This body joins both ends of a closed 4.4 kW servo motor, holds its stator and sheds its heat without a fan. Measure back from the front face, and out from the shaft axis.

- Front shield: spigot 168 x 8; 13.5 holes on a 215 circle, at 45°.
- Stator: steel, 159.9 across, from 34 to 143.9, with a 10 mm key; bonded at 150 °C; 100 Nm peak.
- Rear carrier and cover, at 180: spigot 162 x 4; 6.6 holes on 180 and 224 circles, at 45°.
- Seals: an O-ring on the front spigot; a gasket 3 wide under the rear cover, from 167 to 173 across and out round the carrier's screws; a gasket under the terminal box's foot.
- Dowels, 4 mm: one in front, two behind, 89.5 across and 24 up or down.
- Terminal box on top, centred at 133: foot 76 x 58, 4.5 holes on a 42 square, earth stud, two lead openings.
- Rating plate on one side, centred at 54: 2 mm pins on 68 x 31.
- Two wire runs lead to the box: one from the front, above the stator, and one from the rear.
- Width up to 215; 1,200 a year; little tooling money.

The section hardly changes along the length, so I extrude it in aluminium 6063, saw it to 180 mm and bore the seats. That needs a cheaper tool than a pressure die, and the profile brings the wire channels with it.

The outside is 190 mm square. Each side has ten grooves, 5 wide and 4.5 deep, which add about 36% to the outline. A plain band 59 mm wide stays between them for the box's foot and the plate.

Hollows beside the corners save metal. The webs between them are 24 mm wide, which leaves 6 mm on each side of an M12 thread.

The stator drops into a 160 mm bore, against a shoulder where the bore narrows to 158. The 0.05 mm all round is for the bond, and is the cold gap. At 150 °C the aluminium has outgrown the steel by about 0.24 mm across, so the bond fills 0.17 mm all round, and the housing squeezes it as it cools. A broached keyway opposite the wire channels locates the stack.

CAD program (CadQuery, mm):

```python
"""Housing. Its front face is z = 0 and its rear face z = -180, with y up.

STACK_FRONT, STACK_REAR, BOX_AT and PLATE_AT count from the motor's flange, which lies SHIELD_L ahead of the front face.
"""

from math import cos, radians, sin, sqrt, tan
import cadquery as cq

FRAME = 190
CORNER_D = 245
DIAGONALS = (45, 135, 225, 315)
SHIELD_L = 84
HOUSING_L = 180
SPIGOT_D = 168
REAR_SPIGOT_D = 162
BREAK = 0.5  # lead-in chamfers
DOWEL_D, DOWEL_L, DOWEL_AT = 4, 12, (89.5, 24)
DOWEL_TIGHT = DOWEL_D - 0.02
THREADS = {2.5: (0.45, 2.05, 2.9), 3: (0.5, 2.5, 3.4), 4: (0.7, 3.3, 4.5), 5: (0.8, 4.2, 5.5), 6: (1, 5, 6.6), 12: (1.75, 10.2, 13.5)}
MOUTH = 0.3  # chamfer of tapped and reamed holes
FLANGE_PCD = 215
SPIGOT_L = 8
BAND_W = 59
GROOVES, GROOVE_W, GROOVE_PITCH = 5, 5, 7.5
GROOVE_H = 4.5
CORNER_GROOVE_W, CORNER_GROOVE_H, CORNER_GROOVE_AT = 3.6, 2.5, 4.6
RIB_EDGE = 0.5
VOID_R, VOID_TOP, VOID_WEB, VOID_EDGE = 86.5, 87.5, 24, 2.5
CHANNEL_W, CHANNEL_R = 10, 83.2  # the brake's wire way above, keyway below
SIGNAL_WAY_W, SIGNAL_WAY_ANGLE = 12, 100  # the wire way of resolver and thermistors
NECK_D = 158  # the stator's shoulder
FRONT_SEAT_L, REAR_SEAT_L = SPIGOT_L + 1, 5
POWER_HOLE, SIGNAL_HOLE = (-23, 6, 22), (-26, -12.5, 11)  # from the middle of the box along z and along x, diameter
TIE_TAP = (12, 26, 32)  # thread, its depth, drilled depth
REAR_TAP = (6, 14, 18)
BOX_TAP = (4, 9.5, 11.5)
STATOR_D = 160
SHEET_T, SHEETS = 0.35, 314
STACK_L = SHEET_T * SHEETS
STACK_FRONT = -118
STACK_REAR = STACK_FRONT - STACK_L
STATOR_KEYWAY = (10.05, CHANNEL_R + 0.1)
CARRIER_PCD = 180
COVER_PCD = 224
BOX_AT = -217
BOX_SCREWS = (42, 42)
EARTH_AT = (0, -21)
PLATE_AT = -138
PLATE_RIVETS = (68, 31)
RIVET_D = 2
RIVET_HOLE_L = 6


def polar(r, angle):
    return r * cos(radians(angle)), r * sin(radians(angle))


def on_circle(pcd, angles=DIAGONALS):
    return [polar(pcd / 2, a) for a in angles]


def corners(length, width):
    return [(i * length / 2, j * width / 2) for i, j in ((1, 1), (-1, 1), (-1, -1), (1, -1))]


def drill_point(d):
    return d / 2 / tan(radians(59))


DOWELS = [(DOWEL_AT[0], -DOWEL_AT[1]), (-DOWEL_AT[0], DOWEL_AT[1])]  # the rear cover's
DOWEL_HOLE_L = DOWEL_L / 2 + 1


def round_piece(*points):
    """A round piece about z, from the corners of its half section as (diameter, z)."""
    return cq.Workplane("XZ").polyline([(d / 2, z) for d, z in points]).close().revolve(360, (0, 0, 0), (0, 1, 0))


def tapped_hole(size, thread, depth):
    """A blind tapped hole from z = 0 downward, with its chamfer and the drill's point."""
    core = THREADS[size][1]
    return round_piece((0, 0), (size + 2 * MOUTH, 0), (size, -MOUTH), (size, -thread), (core, -thread), (core, -depth), (0, -depth - drill_point(core)))


def plain_hole(d, depth):
    """A blind hole from z = 0 downward, with the drill's point."""
    return round_piece((0, 0), (d, 0), (d, -depth), (0, -depth - drill_point(d)))


def dowel_seat():
    """Reamed, and drilled on beyond the reamer."""
    core, depth = DOWEL_D - 0.2, DOWEL_HOLE_L + 1
    return round_piece(
        (0, 0),
        (DOWEL_D + 2 * MOUTH, 0),
        (DOWEL_TIGHT, -MOUTH),
        (DOWEL_TIGHT, -DOWEL_HOLE_L),
        (core, -DOWEL_HOLE_L),
        (core, -depth),
        (0, -depth - drill_point(core)),
    )


def from_front(points):
    """Places for holes that are drilled from the front."""
    return [cq.Location((x, y, 0)) for x, y in points]


def from_behind(points, z):
    """Places for holes that are drilled from the rear."""
    return [cq.Location((x, y, z), (1, 0, 0), 180) for x, y in points]


def from_above(points):
    """Places for holes that are drilled from the top."""
    return [cq.Location(p, (1, 0, 0), -90) for p in points]


def placed(hole, places):
    """The hole at each of the places."""
    return cq.Workplane(obj=cq.Compound.makeCompound([hole.val().moved(place) for place in places]))


def around(r, start, offsets):
    """Four places around z at radius r, each repeated at the offsets across."""
    return [
        cq.Location((0, 0, 0), (0, 0, 1), start + 90 * i) * cq.Location((r, y, 0))
        for i in range(4)
        for y in offsets
    ]


def housing_void():
    """One of the eight hollows beside the corner webs."""
    web = VOID_WEB / sqrt(2)
    side = BAND_W / 2 - VOID_EDGE
    return (
        cq.Sketch()
        .polygon([(side, side + web), (VOID_TOP - web, VOID_TOP), (side, VOID_TOP), (side, side + web)])
        .circle(VOID_R, mode="s")
        .vertices(">X")
        .fillet(VOID_EDGE)
        .reset()
        .vertices("<Y")
        .fillet(VOID_EDGE)
        .reset()
        .vertices("<X")
        .fillet(VOID_EDGE - 0.5)
        .reset()
    )


def on_outline(v):
    p = v.Center()
    return max(abs(p.x), abs(p.y)) > FRAME / 2 - 0.01 or p.Length > CORNER_D / 2 - 0.01


def housing_section():
    """The outside of the extruded profile."""
    across = [side * ((BAND_W + GROOVE_W) / 2 + k * GROOVE_PITCH) for side in (1, -1) for k in range(GROOVES)]
    return (
        cq.Sketch()
        .rect(FRAME, FRAME)
        .circle(CORNER_D / 2, mode="i")
        .push(around(FRAME / 2, 0, across))
        .slot(2 * GROOVE_H - GROOVE_W, GROOVE_W, mode="s")
        .reset()
        .push(around(CORNER_D / 2, 45, (CORNER_GROOVE_AT, -CORNER_GROOVE_AT)))
        .slot(2 * CORNER_GROOVE_H - CORNER_GROOVE_W, CORNER_GROOVE_W, mode="s")
        .reset()
        .vertices()
        .filter(on_outline)
        .fillet(RIB_EDGE)
        .reset()
    )


STATOR_SHOULDER = STACK_REAR + SHIELD_L
HOUSING_FRONT_BORE = [(SPIGOT_D + 1, 0), (SPIGOT_D, -1), (SPIGOT_D, -FRONT_SEAT_L), (STATOR_D + 1, -FRONT_SEAT_L), (STATOR_D, -FRONT_SEAT_L - 1.5), (STATOR_D, STATOR_SHOULDER), (NECK_D, STATOR_SHOULDER)]
HOUSING_REAR_BORE = [(REAR_SPIGOT_D + 2 * BREAK, -HOUSING_L), (REAR_SPIGOT_D, BREAK - HOUSING_L), (REAR_SPIGOT_D, REAR_SEAT_L - HOUSING_L), (NECK_D, REAR_SEAT_L - HOUSING_L)]
HOUSING_LEAD_HOLES = [((y, FRAME / 2, BOX_AT + SHIELD_L + x), d) for x, y, d in (POWER_HOLE, SIGNAL_HOLE)]
HOUSING_BOX_SCREWS = [(y, FRAME / 2, BOX_AT + SHIELD_L + x) for x, y in [*corners(*BOX_SCREWS), EARTH_AT]]
HOUSING_RIVETS = [(-FRAME / 2, y, PLATE_AT + SHIELD_L + x) for x, y in corners(*PLATE_RIVETS)]

tie, rear, box, dowel = tapped_hole(*TIE_TAP), tapped_hole(*REAR_TAP), tapped_hole(*BOX_TAP), dowel_seat()
rivet = plain_hole(RIVET_D, RIVET_HOLE_L)

# the extruded profile
housing = cq.Workplane("XY").placeSketch(housing_section()).extrude(-HOUSING_L)
void = cq.Workplane("XY").placeSketch(housing_void()).extrude(-HOUSING_L)
for hollow in (void, void.mirror("YZ")):
    for angle in (0, 90, 180, 270):
        housing = housing.cut(hollow.rotate((0, 0, 0), (0, 0, 1), angle))
for width, angle in ((CHANNEL_W, 90), (SIGNAL_WAY_W, SIGNAL_WAY_ANGLE)):
    channel = (
        cq.Workplane("XY")
        .box(width, CHANNEL_R, HOUSING_L, centered=(True, False, False))
        .edges("|Z")
        .fillet(RIB_EDGE)
        .translate((0, 0, -HOUSING_L))
        .rotate((0, 0, 0), (0, 0, 1), angle - 90)
    )
    housing = housing.cut(channel)

# bore and keyway
housing = housing.cut(round_piece((0, 0), *HOUSING_FRONT_BORE, *HOUSING_REAR_BORE[::-1], (0, -HOUSING_L)))
keyway = (
    cq.Workplane("XY")
    .box(*STATOR_KEYWAY, HOUSING_L, centered=(True, False, False))
    .translate((0, -STATOR_KEYWAY[1], -HOUSING_L))
)
housing = housing.cut(keyway)

# holes
housing = (
    housing.cut(placed(tie, from_front(on_circle(FLANGE_PCD))))
    .cut(placed(rear, from_behind(on_circle(CARRIER_PCD) + on_circle(COVER_PCD), -HOUSING_L)))
    .cut(placed(dowel, from_front([DOWEL_AT]) + from_behind(DOWELS, -HOUSING_L)))
    .cut(placed(box, from_above(HOUSING_BOX_SCREWS)))
)
for place, d in HOUSING_LEAD_HOLES:
    lead = round_piece((0, 0), (d + 2 * MOUTH, 0), (d, -MOUTH), (d, -FRAME / 4), (0, -FRAME / 4))
    housing = housing.cut(placed(lead, from_above([place])))
housing = housing.cut(placed(rivet, [cq.Location(p, (0, 1, 0), -90) for p in HOUSING_RIVETS]))

result = housing
```
